The lower eye of each rear damper on a tracked carrier has to stand clear of the suspension arm's 8 mm steel side plate, and this part holds it there. Measured square from the plate's face, the damper's sleeve seats at 34 mm with a flange of 22 mm diameter, and the middle of the eye lies at 44 mm; an M10 bolt clamps the sleeve and reaches 15 mm past its seat. The worst load is 2,300 N across the axis, at the eye, in mud and rain. 200 are needed a year.

The post is a cantilever, so its foot decides the diameter. The moment there is 2,300 × 44 = 101 N·m; a 22 mm round bar has a section modulus of 1,045 mm³ and sees 97 MPa. That suits mild steel S235, which also welds readily to the plate. The same 22 mm gives the sleeve's flange a full seat, apart from the edge chamfer.

The bar is faced to 34 mm and tapped M10 from the outer end. The thread is 18 mm deep for 15 mm of bolt. Its drilled hole ends 9 mm short of the foot, so the section with the highest stress stays solid. Both rims have a 0.5 mm chamfer. The post is turned from plain bar with one tapped end, and powder-coated together with the plate after welding.

CAD program (CadQuery, mm):

```python
"""Damper post."""

from math import radians, tan
import cadquery as cq

EDGE = 0.5  # lead-in chamfer
PITCH = {3: 0.5, 4: 0.7, 6: 1, 8: 1.25, 10: 1.5, 12: 1.75, 20: 2.5}  # ISO 261
TAP_DRILL = {6: 5, 8: 6.8, 10: 8.5, 12: 10.2}
SWING_X = 208
AXLE_PLATE_T = 8
ARM_X = 166
EYE_TAP = 18
DAMPER_POST_D = 22


def pilot_depth(size, depth):
    return depth + 3 * PITCH[size]


def drill_point(diameter):
    return diameter / 2 / tan(radians(59))


def tapped(size, depth):
    """A blind tapped hole below z = 0, with the rest of its drilled hole."""
    core, deep = TAP_DRILL[size], pilot_depth(size, depth)
    return (
        cq.Workplane("XZ")
        .polyline([
            (0, 0),
            (size / 2, 0),
            (size / 2, -depth),
            (core / 2, -depth),
            (core / 2, -deep),
            (0, -deep - drill_point(core)),
        ])
        .close()
        .revolve(360, (0, 0), (0, 1))
    )


length = SWING_X - AXLE_PLATE_T - ARM_X
result = (
    cq.Workplane("XY")
    .circle(DAMPER_POST_D / 2)
    .extrude(length)
    .edges("%CIRCLE")
    .chamfer(EDGE)
    .cut(tapped(10, EYE_TAP).translate((0, 0, length)))
)
```
